- Catches the fume that rises round a soldering head and feeds it to an extraction pipe.
- The pipe comes down on the head's vertical axis. It is 76.2 mm outside, 72.4 mm in bore, and ends 1,390 mm above the floor; it alone carries the hood.
- The head is a box, 360 mm across the line and 200 mm along it, centred on the same axis. It lifts 50 mm at every step.
- When lifted, its highest rigid part is at 1,305 mm. A sensor's cable arches up to 1,350 mm near the axis.
- The cabin's doors leave 325 mm of room from the axis on one side.
- Extraction: at most 200 m³/h through this pipe.
- Fume is warm and holds traces of alcohol-based flux.
- Yearly need: 120.

Fume leaves on all sides of the moving head, so the hood has to overhang it all round without touching it.

It is a shallow pan of 1.52 mm DC01, laser-cut and folded down on four sides. It is welded to the pipe's end and powder coated with it. At about 2.8 kg the pipe carries it without stays.

- **Plan:** 460 x 320 mm, which overhangs the head by 50 mm at its ends and 60 mm at its sides.
- **Depth:** 60 mm. The rim is at 1,330 mm, 25 mm above the lifted head. Inside, the sensor's cable keeps 38 mm below the top.
- **Outlet:** a 72.4 mm hole in the middle, equal to the pipe's bore, so the pipe's wall stands on the sheet for welding.

At 200 m³/h, air enters the open face at 0.0556 m³/s / 0.145 m² = 0.38 m/s. That is gentle, and whether it catches enough fume must be tested.

CAD program (CadQuery, mm):

```python
"""Fume hood. The origin is on the pipe's axis at the hood's top, 1,390 mm above the floor; x runs across the line, z upward."""

import cadquery as cq

T16 = 1.52
T14 = 1.9
FUME_PIPE_D = 76.2
HOOD = (460, 320, 60)


def folded(plane, across, along, deep, t):
    """A sheet folded down on two sides from z = 0, t thick; the inner radius is t."""
    x = across / 2
    return (
        cq.Workplane(plane)
        .moveTo(x, -deep)
        .lineTo(x, -2 * t)
        .tangentArcPoint((-2 * t, 2 * t))
        .lineTo(-x + 2 * t, 0)
        .tangentArcPoint((-2 * t, -2 * t))
        .lineTo(-x, -deep)
        .lineTo(-x + t, -deep)
        .lineTo(-x + t, -2 * t)
        .tangentArcPoint((t, t))
        .lineTo(x - 2 * t, -t)
        .tangentArcPoint((t, -t))
        .lineTo(x - t, -deep)
        .close()
        .extrude(along / 2, both=True)
    )


def pan(length, width, deep, t):
    """A sheet folded down on four sides from z = 0."""
    return folded("XZ", length, width - 4 * t - 1, deep, t).union(
        folded("YZ", width, length - 4 * t - 1, deep, t)
    )


hood = pan(*HOOD, T16).cut(
    cq.Workplane("XY").circle(FUME_PIPE_D / 2 - T14).extrude(-T16)
)

result = hood
```
